- Tread of a driven wheel on an indoor warehouse robot.
- Rim: aluminium, 104 mm in diameter and 32 mm wide, with 0.5 mm chamfers on both edges.
- The wheel's outside diameter is 130 mm.
- Springs press the wheel onto the floor with 257 N, with 227 N in a 4 mm dip and with up to 295 N on a hump.
- It drives and brakes with 98 N at the tread, on dry smooth concrete, at up to 429 rpm. This must hold without slip, in a dip too.
- The robot also turns on the spot, which scrubs the tread.
- 3,000 a year.

Grip decides here: a friction of 98 / 257 = 0.38 is asked on flat concrete, and 98 / 227 = 0.43 in a dip. Natural rubber grips dry concrete better than the harder polyurethane treads do. It wears faster, which I accept.

The diameters leave 13 mm of rubber. It is solid, so it can't puncture. A weighed ring of rubber is pressed and vulcanised round the rim, and the bond carries the drive torque without a key or an edge to hold it.

The tread is 31 mm wide. It stops where the rim's chamfers begin, so the bond lies on the plain cylinder. Its outer edges have a 4 mm radius, because a sharp edge would tear as the wheel scrubs in a turn. The section is the same on both sides, so the mould can part in the wheel's middle plane.

The model, in FreeCAD:

```python
"""Tyre. Solid rubber, vulcanised onto the hub."""

import FreeCAD as App
import Part
from FreeCAD import Vector
import math

WHEEL_D = 130
RIM_D = 104
WHEEL_X = (186, 218)

WHEEL_W = WHEEL_X[1] - WHEEL_X[0]

r_in = RIM_D / 2
r_out = WHEEL_D / 2
z0 = 0.5
z1 = WHEEL_W - 0.5
fillet = 4
mid = fillet * (1 - math.sqrt(0.5))  # inset of the middle of a corner arc

# half section in the XZ plane
profile = Part.Wire([
    Part.LineSegment(Vector(r_in, 0, z0), Vector(r_out - fillet, 0, z0)).toShape(),
    Part.Arc(Vector(r_out - fillet, 0, z0), Vector(r_out - mid, 0, z0 + mid), Vector(r_out, 0, z0 + fillet)).toShape(),
    Part.LineSegment(Vector(r_out, 0, z0 + fillet), Vector(r_out, 0, z1 - fillet)).toShape(),
    Part.Arc(Vector(r_out, 0, z1 - fillet), Vector(r_out - mid, 0, z1 - mid), Vector(r_out - fillet, 0, z1)).toShape(),
    Part.LineSegment(Vector(r_out - fillet, 0, z1), Vector(r_in, 0, z1)).toShape(),
    Part.LineSegment(Vector(r_in, 0, z1), Vector(r_in, 0, z0)).toShape(),
])

result = Part.Face(profile).revolve(Vector(0, 0, 0), Vector(0, 0, 1), 360)
Part.show(result)
```
